When a robot's arm folds, its forearm should come to rest on a rubber buffer, 34 mm across and 34 mm high with a 12 mm long M8 stud, and this part holds that buffer off the upper arm. The upper arm is a welded 6061 aluminium tube with a flat face 76 mm wide and a 4 mm wall; at the folded limit the forearm lies about 70 mm from that face, tilted by 7°, and the rubber should catch it just beyond. The elbow motor could press on it with 1.9 kN; 100 a year, used outdoors.

Seventy millimetres less a 34 mm buffer leaves 36. I make the post 32 mm high, so the forearm stops about 4 mm short of the rubber and touches only when it settles further.

The tube is welded aluminium, so the post is 6061-T6 as well: turned from bar, welded on and anodised with the arm. A foot 54 mm across and 5 mm thick spreads the load over the 4 mm wall and keeps the weld away from the shank.

The shank is 24 mm thick. With the forearm tilted by 7°, 1.9 kN has a side part of 0.23 kN, and 61 mm above the foot that bends the shank with about 10 MPa. An M8 thread 15 mm deep takes the whole 12 mm stud.

CAD program (build123d, mm):

```python
"""Rest post. Carries the buffer on which the folded forearm lies."""

from build123d import *

LEAD_IN = 0.5  # chamfer on every turned edge and bore mouth
PITCH = {3: 0.5, 4: 0.7, 5: 0.8, 6: 1, 8: 1.25, 10: 1.5, 12: 1.75, 20: 1.5}  # ISO 261 coarse; M20 is a gland thread
REST_H = 32
ZP = (0, 0, 1)
BELOW = (Align.CENTER, Align.CENTER, Align.MAX)
CUT = Mode.SUBTRACT


def facing(points, way):
    """Places at the points, with z out of the face that looks that way."""
    return [Location(Plane(origin=point, z_dir=way)) for point in points]


def outline(*corners, plane=Plane.XY):
    """A polygon from corners (x, y) or (x, y, radius)."""
    if sum(a[0] * b[1] - b[0] * a[1] for a, b in zip(corners, corners[1:] + corners[:1])) < 0:
        corners = corners[::-1]
    with BuildSketch(plane, mode=Mode.PRIVATE) as sketch:
        Polygon(*(corner[:2] for corner in corners), align=None)
        for x, y, radius in (corner for corner in corners if len(corner) == 3):
            fillet(sketch.vertices().sort_by_distance((x, y, 0))[0], radius)
    return sketch.sketch


def half_section(start, outside, inside=0, edge=LEAD_IN):
    """Half the section of a turned piece, its edges chamfered. Steps are (diameter, up to z); inside is steps or one bore."""
    def stairs(steps):
        return [(d / 2, z) for (d, to), since in zip(steps, [start] + [to for _, to in steps]) for z in (since, to)]

    points = stairs(outside) + stairs(inside if isinstance(inside, list) else [(inside, outside[-1][1])])[::-1]
    corners = []
    for before, at, after in zip(points[-1:] + points, points, points[1:] + points[:1]):
        come, go = Vector(at) - Vector(before), Vector(after) - Vector(at)
        if edge and at[0] and come.cross(go).Z > 0 and min(come.length, go.length) > 1.9 * edge:
            corners += [tuple(Vector(at) - come.normalized() * edge)[:2], tuple(Vector(at) + go.normalized() * edge)[:2]]
        else:
            corners.append(at)
    return outline(*corners, plane=Plane.XZ)


def drilled(points, way, d, depth):
    with Locations(*facing(points, way)):
        Cylinder(d / 2, depth, align=BELOW, mode=CUT)


def tapped(points, way, size, depth, through=False, beyond=2.5):
    """A metric thread; under a blind one the tap drill goes some pitches beyond it."""
    drilled(points, way, size, depth)
    if not through:
        drilled(points, way, round(size - PITCH[size] + 0.01, 1), depth + beyond * PITCH[size])


with BuildPart() as post:
    revolve(half_section(0, [(54, 5), (24, REST_H)]))
    tapped([(0, 0, REST_H)], ZP, 8, 15)

result = post.part
```
